- Closes the back of a 1U power strip's steel case and keeps fingers off its wiring.
- Datum: the case's front face at mid-length and mid-height. The case is 444 long and 43.6 high outside, and ends at depth 77.
- The front shell's end flaps stop at depth 52.6. Two lips go on to depth 67, top and bottom: 440.8 long, outer faces 40.8 apart.
- Each lip has M3 threads at x -101 and 77, depth 61. The screws have 5.5 mm, 90 degree countersunk heads, which may not stand proud: other equipment sits close above and below.
- An M4 earth stud goes in the left end, 9 below the middle, depth 64.
- An insulating sheet of 426 x 38 is stuck inside the rear wall.
- Dry room, 20,000 a year.

A shallow tray in 1.2 mm galvanised steel does this in one piece. Its flanges run forward from depth 77 to 53, level with the shell outside. Inside they are 41.2 mm apart, so the tray slides over the 40.8 mm lips with 0.2 mm a side and overlaps them by 14 mm.

The four screw holes are countersunk 0.7 mm deep, which brings the heads flush and leaves 0.5 mm of sheet to pull on. The end flaps are 40.4 mm high and fit between the long flanges with 0.4 mm at each corner, so no welding is needed.

The rear wall stays plain and flat for the insulating sheet. The stud gets a 4 mm hole, and the metal round it is masked from the powder coat so that earth makes good contact.

It is blanked and folded in a progressive die, with the end flaps finished on a brake and the cut edges broken 0.2 mm.

The part in CadQuery (millimetres):

```python
"""Rear cover. The origin is the middle of the rear wall's outside, at depth 77; seen from the case's front, x runs right, y down and z backward."""

from math import radians, tan
import cadquery as cq

LENGTH, HEIGHT, DEPTH = 444, 43.6, 77
SHEET, BEND_R = 1.2, 1
CORNER = SHEET + BEND_R
GAP = 0.4
EDGE_BREAK = 0.2  # the open cut edges of shell and cover are brushed before the powder coat
SEAM = 53
FLAP_ROOT = 38.2
COVER_SCREW_XS, COVER_SCREW_DEPTH = (-101, 77), 61
SINK_DEPTH = 0.7
CASE_SCREW = (3, 0.5, 5.5, 90, 1.2, 5)  # the undercut head ends inside the sheet
COVER_STUD_Y, COVER_STUD_DEPTH = -9, 64  # the cover's earth stud, in its left end
STUD_D = 4
TOP, END = (HEIGHT - SHEET) / 2, (LENGTH - SHEET) / 2
INNER_H = HEIGHT - 2 * (SHEET + GAP)
ON_BASE = (True, True, False)


def folded(outer, inner, bends):
    """The face of the sheet with two opposite folds, from its outer and inner (x, y) sizes."""
    depth = CORNER + EDGE_BREAK
    base = cq.Workplane("XY", origin=(0, 0, -depth))
    hollow = base.box(*inner, depth - SHEET, centered=ON_BASE).edges(bends).fillet(BEND_R)
    return base.box(*outer, depth, centered=ON_BASE).edges(bends).fillet(CORNER).cut(hollow)


def sink_hole(screw, depth=SINK_DEPTH):
    """The hole under a countersink of that depth."""
    return screw[2] - 2 * depth * tan(radians(screw[3] / 2))


def flanges(places, length, width):
    """Two opposite flanges past their folds, with their cut edges broken."""
    return (
        cq.Workplane("XY", origin=(0, 0, SEAM - DEPTH))
        .pushPoints(places)
        .box(length, width, DEPTH - SEAM - CORNER, centered=ON_BASE)
        .edges()
        .chamfer(EDGE_BREAK)
    )


# A face with four flanges, which widen past their folds to close the corners
side_fold = LENGTH - 2 * CORNER
cover = (
    folded((side_fold, HEIGHT), (side_fold, HEIGHT - 2 * SHEET), "|X and >Z")
    .union(flanges([(0, -TOP), (0, TOP)], LENGTH, SHEET))
    .union(folded((LENGTH, FLAP_ROOT), (LENGTH - 2 * SHEET, FLAP_ROOT), "|Y and >Z"))
    .union(flanges([(-END, 0), (END, 0)], SHEET, INNER_H))
)

for y in (1, -1):
    side = cq.Plane((0, y * HEIGHT / 2, COVER_SCREW_DEPTH - DEPTH), (1, 0, 0), (0, y, 0))
    cover = (
        cover.copyWorkplane(cq.Workplane(side))
        .pushPoints([(x, 0) for x in COVER_SCREW_XS])
        .cskHole(sink_hole(CASE_SCREW), CASE_SCREW[2], CASE_SCREW[3], depth=SHEET)
    )

left_end = cq.Plane((-LENGTH / 2, -COVER_STUD_Y, COVER_STUD_DEPTH - DEPTH), (0, 1, 0), (-1, 0, 0))
cover = cover.copyWorkplane(cq.Workplane(left_end)).pushPoints([(0, 0)]).hole(STUD_D, SHEET)

result = cover
```
